- Tilting part of a robot's wrist: carries the tool's reducer and houses a bevel gear pair in grease.
- Datum: wrist centre; x to the tool, y along the tilt axis.
- Tilt reducer: face at y = 52 mm, flange 224 × 22, spigot 188 × 18, eighteen M8 on a 206 circle.
- Tool reducer: face at x = 160 mm, flange 194 × 22, spigot 158 × 18, sixteen M8 on a 176 circle.
- Support bearing and seal: 80 mm, 21 mm in all, entering from y = −78 mm.
- Gear cartridge on x: 55 mm, 80 mm flange at x = 101 mm, four M5 on a 68 circle.
- Fork: inner faces near the tilt axis at y = 95 and −80 mm. At 127° tilt its buffers touch 91 mm from the x axis, at x = 105 mm.
- Zero gauges: 7 mm bush at (94, −93, 0); gauge arm on y = −106 mm, x = 132.5 mm, two M6 at z = ±8 mm.
- Peak torque 2,800 N m tilting, 1,700 N m at the tool. Low mass; grease fill and drain.
- 1,500 a year.

Two reducers at right angles, with gears between them, call for a closed T. It is cast in A356 round a T-shaped core, then bored from its three open ends. Iron would weigh over two and a half times as much, at the far end of the arm.

The round body is 194 mm across, and widens to 224 mm where the tilt reducer sits. Its spigot bores are 20 mm deep, 2 mm more than the spigots, so the flanges seat first. The reducers' M8 threads are 21 mm deep, for soft metal.

Toward the tool the neck is 182 mm across. Its side lies 91 mm from the axis, where the fork's buffers meet it.

The support seat is 22 mm deep and holds bearing and seal together. Two plugged M16x1.5 holes on opposite sides serve to fill and drain the grease. A cast pad carries the gauge arm, and a small boss takes the bush.

The model, in build123d:

```python
"""Swing body."""

import math
from collections import namedtuple
from functools import cache
from build123d import *

STOCK = 4  # machining stock on castings
DRAFT = 2
LEAD = 0.8  # lead-in of seats
TIGHT = 0.01
PITCH = {3: 0.5, 4: 0.7, 5: 0.8, 6: 1, 8: 1.25, 10: 1.5, 12: 1.75, 16: 2, 20: 2.5, 24: 3}
FINE_PITCH = 1.5
WAYS = {"+X": Vector(1, 0, 0), "-X": Vector(-1, 0, 0), "+Y": Vector(0, 1, 0), "-Y": Vector(0, -1, 0), "+Z": Vector(0, 0, 1), "-Z": Vector(0, 0, -1)}
Seat = namedtuple("Seat", "name way floor d height cored mouth", defaults=[0, None])  # mouth: height of a fit's lead-in
Flat = namedtuple("Flat", "name way floor length width height")
Holes = namedtuple("Holes", "name way points d depth kind sink through fine", defaults=["drill", None, False, False])  # sink: counterbore (d, height)
Groove = namedtuple("Groove", "name way floor d width height")
Round = namedtuple("Round", "start outside inside lead", defaults=[(), 0.5])  # steps as (diameter, up to z)
FLAT_CORNER = 11


def facing(way, origin=(0, 0, 0)):
    """The plane at origin that looks that way."""
    return Plane(origin, x_dir=(0, 1, 0) if "X" in way else (1, 0, 0), z_dir=WAYS[way])


def stand(way, origin=(0, 0, 0), turn=0):
    """Places a piece's z axis that way."""
    return facing(way, origin).location * Rot(0, 0, turn)


def point(frame, x=0, y=0, z=0):
    return (frame * Pos(x, y, z)).position


def polar(radius, angle):
    return radius * math.cos(math.radians(angle)), radius * math.sin(math.radians(angle))


def spaced(count, start=0):
    return tuple(start + 360 * k / count for k in range(count))


def clustered(each, step, start=0):
    """Three groups of angles, 120 degrees apart."""
    return tuple(a + step * (k - (each - 1) / 2) for a in spaced(3, start) for k in range(each))


def ring(frame, circle, angles, z=0):
    return [point(frame, *polar(circle / 2, a), z) for a in angles]


def boss(way, top, d, height, draft=DRAFT):
    """A cast boss that is d across at its top and widens toward its foot."""
    return Solid.make_cone(d / 2 + height * math.tan(math.radians(draft)), d / 2, height, facing(way, Vector(top) - WAYS[way] * height))


def pad(way, top, length, width, height, corner=8, draft=DRAFT):
    """A cast pad with round corners that widens toward its foot."""
    grow = height * math.tan(math.radians(draft))
    with BuildPart() as part:
        for down, more in ((0, 0), (height, grow)):
            with BuildSketch(facing(way, top).offset(-down)):
                RectangleRounded(length + 2 * more, width + 2 * more, corner + more)
        loft(ruled=True)
    return part.part


def outline(corners):
    """A sketch from corners (u, v) or (u, v, radius)."""
    if sum(a[0] * b[1] - a[1] * b[0] for a, b in zip(corners, [*corners[1:], corners[0]])) < 0:
        corners = corners[::-1]
    with BuildSketch() as sketch:
        Polygon(*[c[:2] for c in corners], align=None)
        for c in corners:
            if len(c) > 2:
                fillet(sketch.vertices().sort_by_distance((*c[:2], 0))[0], c[2])
    return sketch.sketch


def prism(axis, corners, start, end):
    """An outline drawn in (y, z), (x, z) or (x, y), extruded along X, Y or Z."""
    plane = {"X": Plane.YZ.offset(start), "Y": Plane.XZ.offset(-end), "Z": Plane.XY.offset(start)}[axis]
    with BuildPart() as part:
        extrude(plane * outline(corners), end - start, dir=plane.z_dir)
    return part.part


def revolved(corners):
    """An outline drawn in (r, z), revolved about Z."""
    with BuildPart() as part:
        revolve(Plane.XZ * outline(corners), Axis.Z)
    return part.part


def contour(start, steps, lead, inside=False):
    """The (r, z) line of a stepped shaft or bore, with every standing edge chamfered."""
    side, line = -1 if inside else 1, []
    for k, (d, end) in enumerate(steps):
        rise = [side * (d - steps[n][0]) / 2 if 0 <= n < len(steps) else lead for n in (k - 1, k + 1)]
        first, last = (min(lead, r) if r > 0.2 else 0 for r in rise)
        line += [(d / 2 - side * first, start), (d / 2, start + first)] if first else [(d / 2, start)]
        line += [(d / 2, end - last), (d / 2 - side * last, end)] if last else [(d / 2, end)]
        start = end
    return [p for p, before in zip(line, [None, *line]) if before is None or math.dist(p, before) > 1e-6]


def turned(shape):
    """A stepped round piece about Z."""
    bore = contour(shape.start, shape.inside, shape.lead, True) if shape.inside else [(0, shape.start), (0, shape.outside[-1][1])]
    return revolved(contour(shape.start, shape.outside, shape.lead) + bore[::-1])


def sleeve(bore, d, start, end, lead=0):
    return turned(Round(start, [(d, end)], [(bore, end)], lead))


def spigot_seat(d):
    """The middle of H7."""
    return round(d + 0.0015 * math.sqrt(d), 2)


def pitch_of(holes):
    return FINE_PITCH if holes.fine else PITCH[holes.d]


def plug_holes(name, way, points, depth, sink=None):
    """Through holes M16x1.5 for screw plugs."""
    return Holes(name, way, points, 16, depth, "tap", sink, True, True)


def cutters(features):
    """The solids that machined features take away."""
    solids = []
    for f in features:
        if isinstance(f, Seat):
            r = f.d / 2
            rim = [(r, f.mouth - LEAD), (r + LEAD, f.mouth), (r, f.mouth + LEAD)] if f.mouth else []
            top = max(f.height, f.mouth + 2 * LEAD) if f.mouth else f.height
            solids.append(stand(f.way, f.floor) * revolved([(0, 0), (r, 0), *rim, (r, top), (0, top)]))
        elif isinstance(f, Groove):
            solids.append(stand(f.way, f.floor) * sleeve(f.d - 2 * f.width, f.d, 0, f.height))
        elif isinstance(f, Flat):
            corners = [(u * f.length / 2, v * f.width / 2, FLAT_CORNER) for u, v in ((1, 1), (-1, 1), (-1, -1), (1, -1))]
            solids.append(stand(f.way, f.floor) * prism("Z", corners, 0, f.height))
        else:
            r, (sink, above) = f.d / 2, f.sink or (f.d, 0)
            wall = [(r, -f.depth), (0, -f.depth)]
            if f.kind == "tap" and not f.through:
                core, end = (f.d - pitch_of(f)) / 2, -f.depth - 3 * pitch_of(f)
                wall = [(r, -f.depth), (core, -f.depth), (core, end), (0, end)]
            mouth = [(0, above), (sink / 2, above), (sink / 2, 0), (r, 0)] if sink > f.d else [(0, above), (r, above)]
            hole = revolved(mouth + wall)
            solids += [stand(f.way, p) * hole for p in f.points]
    return solids


Reducer = namedtuple("Reducer", "flange body carrier back thick nose out case_circle case_angles case_screw circle angles screw bore hub cranks")
A5_GEAR = Reducer(224, 188, 146, 18, 22, 38, 43, 206, clustered(6, 15, 60), 8, 100, spaced(12, 15), 10, 15, 30, 0)
A6_GEAR = Reducer(194, 158, 130, 18, 22, 38, 43, 176, spaced(16, 11.25), 8, 76, spaced(10, 18), 10, 15, 30, 0)
A5_FACE = 52
A6_FACE = 160
A5_AT = stand("+Y", (0, A5_FACE, 0))  # in the swing body and in the fork
A6_AT = stand("+X", (A6_FACE, 0, 0))  # in the swing body
SLEEVE_SEAT = 101
SLEEVE_D = 55
SLEEVE_CIRCLE = 68
SLEEVE_ANGLES = spaced(4, 45)
GAUGE_REACH = 18
GAUGE_BUSH = (4, 7, 8)
BRACKET_FOOT, BRACKET_REACH, BRACKET_SCREWS = 106, 71, (-8, 8)  # the gauge arm reaches over the tool reducer


def notch_hole(way, at, sink=(24, STOCK)):
    return Holes("notch", way, [at], *GAUGE_BUSH[1:], "ream", sink)


def case_ring(at, gear, z=0):
    return ring(at, gear.case_circle, gear.case_angles, z)


SWING_SIDE = -78
A5_GAUGE = Vector(94, -111, 0)
SWING_R, SWING_NECK_R = 97, 91
SUPPORT_SEAT = 22  # for the support bearing and the seal outside it
A6_NOTCH_X = A6_FACE + A6_GEAR.out + 0.5
A6_BRACKET = Vector(A6_NOTCH_X - BRACKET_REACH, -BRACKET_FOOT, 0)
SWING_CUTS = [
    Seat("A6 case face", "+X", (A6_FACE, 0, 0), 210, STOCK, 145),
    Seat("A6 case spigot", "+X", (A6_FACE - 20, 0, 0), spigot_seat(A6_GEAR.body), 20, 76, 20),
    Seat("sleeve flange", "+X", (SLEEVE_SEAT, 0, 0), 84, A6_FACE - 20 - SLEEVE_SEAT, 44),
    Seat("sleeve seat", "+X", (46, 0, 0), SLEEVE_D, SLEEVE_SEAT - 46, 44, SLEEVE_SEAT - 46),
    Holes("A6 case screws", "+X", case_ring(A6_AT, A6_GEAR), 8, 21, "tap"),
    Holes("sleeve screws", "+X", ring(stand("+X", (SLEEVE_SEAT, 0, 0)), SLEEVE_CIRCLE, SLEEVE_ANGLES), 5, 12, "tap"),
    Seat("A5 case face", "+Y", (0, A5_FACE, 0), A5_GEAR.flange + 6, 42, 175),
    Seat("A5 case spigot", "+Y", (0, A5_FACE - 20, 0), spigot_seat(A5_GEAR.body), 20, 90, 20),
    Holes("A5 case screws", "+Y", case_ring(A5_AT, A5_GEAR), 8, 21, "tap"),
    Seat("support bearing face", "-Y", (0, SWING_SIDE, 0), 130, 16, 66),
    Seat("support bearing seat", "-Y", (0, SWING_SIDE + SUPPORT_SEAT, 0), 80 - 2 * TIGHT, SUPPORT_SEAT, 66, SUPPORT_SEAT),
    Flat("gauge bracket seat", "-Y", A6_BRACKET, 40, 48, STOCK),
    Holes("bracket screws", "-Y", [A6_BRACKET + (0, 0, z) for z in BRACKET_SCREWS], 6, 15, "tap"),
    notch_hole("-Y", A5_GAUGE + (0, GAUGE_REACH, 0)),
    *[plug_holes("gear room plugs", way, [(0, -14, s * (SWING_R - 5))], 40, (26, 6)) for way, s in (("+Z", 1), ("-Z", -1))],
]


@cache
def swing_casting():
    rim, cored, face = A5_GEAR.flange / 2, A5_GEAR.body / 2 - STOCK, A5_FACE + STOCK
    with BuildPart() as swing:
        add(stand("+Y") * revolved([(0, SWING_SIDE - STOCK), (SWING_R, SWING_SIDE - STOCK, 52), (SWING_R, 4, 8), (rim, 18, 8), (rim, face), (0, face)]))
        add(stand("+X") * revolved([(0, 10), (60, 10), (SWING_NECK_R, 60, 40), (SWING_NECK_R, A6_FACE - 34), (99, A6_FACE - 28), (99, A6_FACE + STOCK), (0, A6_FACE + STOCK)]))
        add([pad("-Y", A6_BRACKET - (0, STOCK, 0), 24, 32, 26, 5), boss("-Y", A5_GAUGE + (0, GAUGE_REACH - STOCK, 0), 18, 12, 10)])
        add(stand("+Y") * revolved([(0, -100), (35, -100), (35, -50), (54, -44, 10), (54, A5_FACE - 16), (cored, A5_FACE - 16), (cored, face + 1), (rim - 1, face + 1), (rim - 1, 100), (0, 100)]), mode=Mode.SUBTRACT)
        add(stand("+X") * revolved([(0, 30), (23, 30), (23, SLEEVE_SEAT + STOCK), (39, SLEEVE_SEAT + STOCK), (39, A6_FACE - 16), (75, A6_FACE - 16), (75, 170), (0, 170)]), mode=Mode.SUBTRACT)
    return swing.part


blank = swing_casting()
features = SWING_CUTS

with BuildPart() as part:
    add(blank, clean=False)
    for holes in (False, True):
        if solids := cutters([f for f in features if isinstance(f, Holes) == holes]):
            add(solids, clean=False, mode=Mode.SUBTRACT)

result = part.part
```
